- Stops dirt that the main brush of a robot vacuum would throw out behind itself, so that it goes up to the suction inlet.
- Datum: the floor.
- Held in a slot of the brush guard, 146.7 mm long and 1.4 mm wide. The guard's plate lies from 4.2 to 6.5 mm above the floor, and nothing may stand out above it.
- The brush's suction opening is 153.5 mm wide.
- On a flat floor the lip should not rub; over joints and carpet it must bend and recover.
- Grit, hair, damp floors.
- In hollows the guard can drop by about 3 mm at the slot.
- One per robot, 300,000 a year.

A plain strip does the job, so it is cut from EPDM sheet on a steel-rule die and needs no mould. EPDM stands damp and ageing and springs back after bending.

The sheet is 0.8 mm thick. It would be loose in a slot of 1.4 mm, so the guard's designer is asked to narrow the slot to 0.7 mm. The sheet is then 0.1 mm thicker than the slot, so it holds itself while the glue sets. The length of 146.5 mm leaves 0.2 mm in the slot.

The strip is 6 mm high. Of that, 2.3 mm sits in the plate, flush with its top, and 3.7 mm hangs free. The free edge ends 0.5 mm above a flat floor: low enough to turn grit back, without drag or wear. The free part must fold over when the guard drops in a hollow: with the plate 3 mm lower, 1.2 mm is left under it at the hollow's edge. The 0.8 mm strip folds into that, with 0.4 mm to spare for the bend. A sheet of 1.5 mm would stand under the guard and hold the brush up; 0.8 mm also bends at about 15% of the force. Both faces and both long edges are alike, so it cannot be fitted the wrong way round.

The part in FreeCAD (millimetres):

```python
"""Guard lip, drawn lying flat: x runs along it, y is its height and z its thickness.

The origin is the middle of one face, which lies 3.5 mm above the floor when fitted."""

import FreeCAD as App
import Part
from FreeCAD import Vector

ROLLER_X = (-84, 68.5)
HOUSING_Z = 6.5

LIP_SIZE = (ROLLER_X[1] - ROLLER_X[0] - 6, HOUSING_Z - 0.5, 0.8)  # thin enough to fold into the 1.2 mm left under the guard in a hollow

lip = Part.makeBox(*LIP_SIZE, Vector(-LIP_SIZE[0] / 2, -LIP_SIZE[1] / 2, 0))
corners = [e for e in lip.Edges if e.BoundBox.ZLength > LIP_SIZE[2] / 2]
lip = lip.makeFillet(0.5, corners)

result = lip
Part.show(result)
```
